One turn of this part, in 8.4 s, times a toy dog's routine. Seen from the dog's left, as all angles are, it turns anticlockwise on a 2 mm axle; depths count from the plane where a sliding gear's ring rests. That ring, 5.7 to 7.2 mm in radius, turns 12.6 mm away at 252°. It must be pushed 4.6 mm forward against 0.64 N, passing half way at 90° and again at 225°. A lever pivots 14.2 mm away at 95°. Its nose, of 2 mm radius on an 8.8 mm arm, lies 0.4 to 3.8 mm behind the plane and starts with its centre 8.9 mm from the axle, at 59°. It must swing 15° outward from 90° to 135°, hold until 180° and be back at 225°. The drive is a 10-tooth pinion of module 0.5, 12.6 mm away at 18°, with tips at 3.1 mm radius, 0.1 to 7.3 mm behind the plane. Torque reaches 145 mN m. Neighbours on the axle stand 7.7 mm in front and 7.4 mm behind. Yearly need: 200,000.

Two motions must keep step for the life of the toy, so both cams and the driven wheel are one nylon moulding that cannot slip out of time. The wheel has 40 teeth, 3 mm wide, and carries 145/10 = 14.5 N at the pitch circle.

The face cam is a ring of 5.5 to 6.8 mm radius, 4.8 mm high: 4.6 mm of push and 0.2 mm of gap at rest. Its ramps slope at 37° and are centred 43.5° either side of the top's middle. The rings also touch beside their line of centres, which stretches the push to about the 135° between the half-way points.

The rim cam follows the path of the lever's nose. Its base radius is 6.9 mm and its lobe reaches 9.2 mm, just inside the pinion's tips at 9.5 mm. An 11 mm hollow from the back leaves 1.4 mm of wall at the base circle. Bosses at both ends make the bearing 14.8 mm long, which keeps the cam from tilting under the off-centre push.

CAD program (CadQuery, mm):

```python
"""Sequence cam. Its face shifts the sliding gear, and the lobe on its rim lifts the crouch lever, which pulls the hind legs up.

Z = 0 is the foot of the face cam, 0.2 mm behind the plane where the sliding gear's ring rests. Z points forward, which is to the dog's left.
"""

import math
import cadquery as cq


def sin(degrees):
    return math.sin(math.radians(degrees))


def cos(degrees):
    return math.cos(math.radians(degrees))


def toward(start, length, degrees):
    return start + cq.Vector(cos(degrees), sin(degrees)) * length


def bearing(start, end):
    return math.degrees(math.atan2(end.y - start.y, end.x - start.x))


DRAFT = 1
RIB_DRAFT = 0.6
PLAY = 0.2
RUN_D = 2.15
BOSS_D = 4.6
MODULE, PRESSURE_ANGLE, PROFILE_SHIFT, THINNING = 0.5, 20, 0.3, 0.04
PINION_ADDENDUM, WHEEL_ADDENDUM = 0.9, 1.15  # in modules; the long tips keep a tooth in mesh when the bores' play is taken up
PINION_TEETH = 10
SLIDER_TEETH = 35
WHEEL_TEETH = 40
SLIDER_CENTRES, WHEEL_CENTRES = (MODULE * (PINION_TEETH + teeth) / 2 + 0.1 for teeth in (SLIDER_TEETH, WHEEL_TEETH))
LEG_AXIS = cq.Vector(-35, 48)
SLIDER_AXIS = toward(LEG_AXIS, WHEEL_CENTRES, 105)
CROWN_AXIS = toward(SLIDER_AXIS, SLIDER_CENTRES, 0)
CAM_AXIS = toward(SLIDER_AXIS, WHEEL_CENTRES, 72)
IDLER_AXIS = toward(CAM_AXIS, WHEEL_CENTRES, 18)
CROUCH_CENTRES, CROUCH_BEARING = 14.2, 95
CROUCH_AXIS = toward(CAM_AXIS, CROUCH_CENTRES, CROUCH_BEARING)
THIN_FACE = 2
CAM_WHEEL_FACE = 3
SLIDER_Y = 2.7
SLIDER_TRAVEL = 4.6
SLIDER_RING_H = 3.3
REDUCTION_Y = -6.9
REDUCTION_L = 7.2
CAM_Y, CAM_FACE_H, CAM_RIM_L = SLIDER_Y + THIN_FACE + SLIDER_RING_H + PLAY, SLIDER_TRAVEL + PLAY, 3.9
CAM_END = CAM_Y + CAM_RIM_L + CAM_WHEEL_FACE + PLAY
CAM_RING, RAMP_AT, RAMP_SLOPE = (5.5, 6.8), 43.5, 37  # the face cam; the middle of each ramp lies so many degrees from its top
CAM_R, NOSE_R, NOSE_ARM = 6.9, 2, 8.8  # the rim cam's base circle, and the crouch lever
CROUCH_SWING = 15
CAM_TIMING = (90, 135, 180, 225)
LEGS_REST = (CAM_TIMING[0], CAM_TIMING[-1])  # the sliding gear then drives head and tail
ORIGIN = cq.Vector(0, 0, 0)


def post(d, start, end, draft):
    """A round boss or hole along Z; it is d across at start, and narrows toward end by the draft."""
    length = abs(end - start)
    way = cq.Vector(0, 0, math.copysign(1, end - start))
    end_r = d / 2 - length * math.tan(math.radians(draft))
    return cq.Workplane(obj=cq.Solid.makeCone(d / 2, end_r, length, cq.Vector(0, 0, start), way))


def flank(teeth, radius):
    """Half the angle that a tooth covers at that radius. Pinions are shifted outward, wheels inward."""
    pitch_r, alpha = MODULE * teeth / 2, math.radians(PRESSURE_ANGLE)
    shift = PROFILE_SHIFT if teeth == PINION_TEETH else -PROFILE_SHIFT
    thick = MODULE * (math.pi / 2 + 2 * shift * math.tan(alpha)) - THINNING
    roll = math.acos(min(1, pitch_r * math.cos(alpha) / radius))
    return math.degrees(thick / 2 / pitch_r + math.tan(alpha) - alpha - math.tan(roll) + roll)


def toothing(teeth):
    """The outline of an involute spur gear, with a tooth on +X."""
    middle = MODULE * (teeth / 2 + (PROFILE_SHIFT if teeth == PINION_TEETH else -PROFILE_SHIFT))
    root, tip = middle - 1.25 * MODULE, middle + MODULE * (PINION_ADDENDUM if teeth == PINION_TEETH else WHEEL_ADDENDUM)
    base, pitch = max(MODULE * teeth / 2 * cos(PRESSURE_ANGLE), root + 0.1), 360 / teeth
    first = toward(ORIGIN, root, -flank(teeth, base))
    gear = cq.Workplane("XY").moveTo(first.x, first.y)
    for angle in (k * pitch for k in range(teeth)):
        rise, fall = ([toward(ORIGIN, r, angle + side * flank(teeth, max(r, base))) for r in (root, base, (base + tip) / 2, tip)] for side in (-1, 1))
        following = toward(ORIGIN, root, angle + pitch - flank(teeth, base))
        gear = (
            gear.lineTo(rise[1].x, rise[1].y)
            .threePointArc(rise[2], rise[3])
            .lineTo(fall[3].x, fall[3].y)
            .threePointArc(fall[2], fall[1])
            .lineTo(fall[0].x, fall[0].y)
            .lineTo(following.x, following.y)
        )
    return gear.close()


def within(turned, start, end):
    """How many degrees of that stretch the cam has passed."""
    return min(max(turned, start), end) - start


def crouch_angle(turned):
    sinks, sits, rises, stands = CAM_TIMING
    return CROUCH_SWING * (within(turned, sinks, sits) / (sits - sinks) - within(turned, rises, stands) / (stands - rises))


def lever_nose(crouched=0):
    """From the crouch shaft to the middle of the lever's nose."""
    corner = math.degrees(math.acos((CROUCH_CENTRES ** 2 + NOSE_ARM ** 2 - (CAM_R + NOSE_R) ** 2) / (2 * CROUCH_CENTRES * NOSE_ARM)))
    return toward(ORIGIN, NOSE_ARM, CROUCH_BEARING + 180 + corner + crouched)


def meshed(pinion_turn, pinion_axis, teeth, axis):
    """The angle of a wheel whose gaps take that pinion's teeth."""
    line = bearing(pinion_axis, axis)
    return line + 180 + ((line - pinion_turn) * PINION_TEETH - 180) / teeth


SLIDER_TURN = meshed(0, CROWN_AXIS, SLIDER_TEETH, SLIDER_AXIS)
FIRST_TURN = meshed(SLIDER_TURN, SLIDER_AXIS, WHEEL_TEETH, CAM_AXIS)
SECOND_TURN = meshed(FIRST_TURN, CAM_AXIS, WHEEL_TEETH, IDLER_AXIS)
CAM_GEAR_TURN = meshed(SECOND_TURN, IDLER_AXIS, WHEEL_TEETH, CAM_AXIS)


def nose_path(turned):
    nose = CROUCH_AXIS + lever_nose(crouch_angle(turned)) - CAM_AXIS
    return toward(ORIGIN, nose.Length, bearing(ORIGIN, nose) - turned)


top_at, run = bearing(CAM_AXIS, SLIDER_AXIS) - sum(LEGS_REST) / 2, CAM_FACE_H / math.tan(math.radians(RAMP_SLOPE))
back, front = -CAM_RIM_L - CAM_WHEEL_FACE, CAM_Y - REDUCTION_Y - REDUCTION_L - PLAY

nose_start = nose_path(CAM_TIMING[0])
rim = cq.Workplane("XY", origin=(0, 0, -CAM_RIM_L)).moveTo(nose_start.x, nose_start.y)
for start, end in zip(CAM_TIMING, (*CAM_TIMING[1:], CAM_TIMING[0] + 360)):
    rim = rim.threePointArc(*(nose_path(turned % 360) for turned in ((start + end) / 2, end)))
rim = rim.close().offset2D(-NOSE_R).extrude(CAM_RIM_L, taper=RIB_DRAFT)

ramps = post(2 * CAM_RING[1], 0, CAM_FACE_H, DRAFT).cut(post(2 * CAM_RING[0], CAM_FACE_H, 0, DRAFT))
for way in (-1, 1):
    ramp = (
        cq.Workplane("XZ")
        .polyline([(-run / 2, 0), (CAM_R, 0), (CAM_R, CAM_FACE_H), (run / 2, CAM_FACE_H)])
        .close()
        .extrude(CAM_R, both=True)
        .rotate((0, 0, 0), (0, 0, 1), top_at + way * (RAMP_AT - 90))
    )
    ramps = ramps.intersect(ramp)

cam = (
    toothing(WHEEL_TEETH)
    .extrude(CAM_WHEEL_FACE)
    .rotate((0, 0, 0), (0, 0, 1), CAM_GEAR_TURN)
    .translate((0, 0, back))
    .union(rim)
    .cut(post(2 * CAM_RING[0], back, -1.5, DRAFT))
    .union(ramps)
)
for face, end in ((0, front), (-1.5, CAM_Y - CAM_END)):
    cam = cam.union(post(BOSS_D, end, face, -DRAFT))
cam = cam.faces(">Z").workplane(origin=(0, 0, 0)).hole(RUN_D)

result = cam
```
